Water gets into a drone's motor housing from above. It must not run on into the hollow arm, where the power connector sits.

- The opening between them is a round hole, 22 mm in diameter and 7 mm deep.
- Through its centre passes a power plug of 15.5 x 8.1 mm, with two corners cut by 2.6 mm at one short end.
- A 3 mm signal lead passes 7.6 mm from the centre, square to the plug's long side.
- On the arm's side, a flat connector flange, 33 x 11 mm, lies across the hole.
- The plug is pulled now and then for service.
- Exposure: rinse water, pesticide mist, sun-warmed metal.

Quantity: 1,200 a year.

Three things must be sealed at once: the hole, the plug and the lead. A soft disc with two openings does it, and EPDM stands water and weather. Every edge is straight through, so it can be laser cut from 4 mm sheet without a mould.

The disc is 22.6 mm across, which squeezes it by 0.3 mm all round in the 22 mm hole. The plug's opening follows its keyed outline and is 0.3 mm smaller on every side. The signal lead gets a hole of its own diameter, 3 mm. About 2 mm of rubber remains on either side of that hole.

At 4 mm thick the bung sits wholly inside the 7 mm opening. The connector's flange backs it, so pushing the plug in can't drive it into the arm.

The part in build123d (millimetres):

```python
"""Socket bung."""

from build123d import *

BOX_WAY_D = 22
BUNG_T, BUNG_SQUEEZE, BUNG_SIGNAL_Z = 4, 0.3, 7.6
XT60_L = 15.5
XT60_W = 8.1
SIGNAL_D = 3


def both_sides(half):
    """Corners (x, y, radius) and their mirror images across x = 0."""
    return half + [(-x, y, r) for x, y, r in reversed(half)]


def rounded_outline(corners, inset=0):
    """A face through corners (x, y, radius), drawn in by inset."""
    turn = sum(a[0] * b[1] - b[0] * a[1] for a, b in zip(corners, corners[1:] + corners[:1]))
    face = Face(Wire.make_polygon([(x, y) for x, y, _ in (corners if turn > 0 else corners[::-1])]))
    for x, y, radius in corners:
        if radius:
            face = face.fillet_2d(radius, [face.vertices().sort_by_distance((x, y, 0))[0]])
    return Face(face.outer_wire().offset_2d(-inset, kind=Kind.INTERSECTION)) if inset else face


def xt60_outline(inset=0):
    """Keyed by two cut corners at its minus end."""
    x, y, cut = XT60_W / 2, XT60_L / 2, 2.6
    return rounded_outline(both_sides([(x - cut, -y, 0), (x, cut - y, 0), (x, y, 0)]), inset)


with BuildPart() as bung:
    with BuildSketch():
        Circle(BOX_WAY_D / 2 + BUNG_SQUEEZE)
        add(xt60_outline(BUNG_SQUEEZE), mode=Mode.SUBTRACT)
        with Locations((-BUNG_SIGNAL_Z, 0)):
            Circle(SIGNAL_D / 2, mode=Mode.SUBTRACT)
    extrude(amount=BUNG_T)

result = bung.part
```
